- Carries the small magnet by which a sensor chip reads a motor shaft's angle.
- Datum: the flat end of the steel shaft. The shaft is 14 mm across there, with a central bore of 6 mm, 11 mm deep, countersunk to 7 mm at its mouth.
- Magnet: a disc 8 mm across and 3 mm thick, magnetised across its diameter.
- The chip's face is 10 mm from the datum, on the axis; the gap to the magnet should be 1 mm.
- The shaft must draw off as little of the magnet's field as possible.
- Turns at 2,000 rpm in either direction, at up to 110 °C.
- The magnet goes in after the holder is on the shaft.
- 10,000 a year.

The field has to reach the chip and not the steel shaft, which rules out a steel holder. Brass is non-magnetic and turns quickly from bar.

The 10 mm to the chip, less the 1 mm gap, makes the body 9 mm long. The magnet lies flush in a pocket 3 mm deep at the far end, so 6 mm of brass separates it from the shaft. The pocket is 8.06 mm across, which leaves a 0.03 mm film of adhesive all round and keeps the magnet centred.

A pin of 5.96 mm, 8 mm long, fits the shaft's bore with 0.02 mm a side for adhesive. The bore is deeper than the pin, so the holder seats on its shoulder and the gap doesn't depend on the bore's depth. The body is 12 mm across: wide enough to bear on the shaft's end outside the countersink, and 1 mm inside the shaft's edge.

CAD program (CadQuery, mm):

```python
"""Magnet holder. Brass, so that the shaft doesn't draw the sensor magnet's field away."""

import cadquery as cq

GLUE = 0.03
TAIL_D = 14
HOLDER_L, HOLDER_PIN_D, HOLDER_PIN_L, HOLDER_PLAY = 9, 6, 8, 0.04
SENSOR_MAGNET = (8, 3)

HOLDER_PIN, HOLDER_R, POCKET_R = (HOLDER_PIN_D - HOLDER_PLAY) / 2, TAIL_D / 2 - 1, SENSOR_MAGNET[0] / 2 + GLUE
HOLDER_OUTSIDE = [(HOLDER_PIN - 0.3, -HOLDER_PIN_L), (HOLDER_PIN, 0.8 - HOLDER_PIN_L), (HOLDER_PIN, 0), (HOLDER_R, 0), (HOLDER_R, HOLDER_L - 0.3)]
HOLDER_POCKET = [(POCKET_R + 0.3, HOLDER_L), (POCKET_R, HOLDER_L - 0.3), (POCKET_R, HOLDER_L - SENSOR_MAGNET[1])]

holder = (
    cq.Workplane("XZ")
    .polyline([(0, -HOLDER_PIN_L), *HOLDER_OUTSIDE, (HOLDER_R - 0.3, HOLDER_L), *HOLDER_POCKET, (0, HOLDER_L - SENSOR_MAGNET[1])])
    .close()
    .revolve(360, (0, 0), (0, 1))
)

result = holder
```
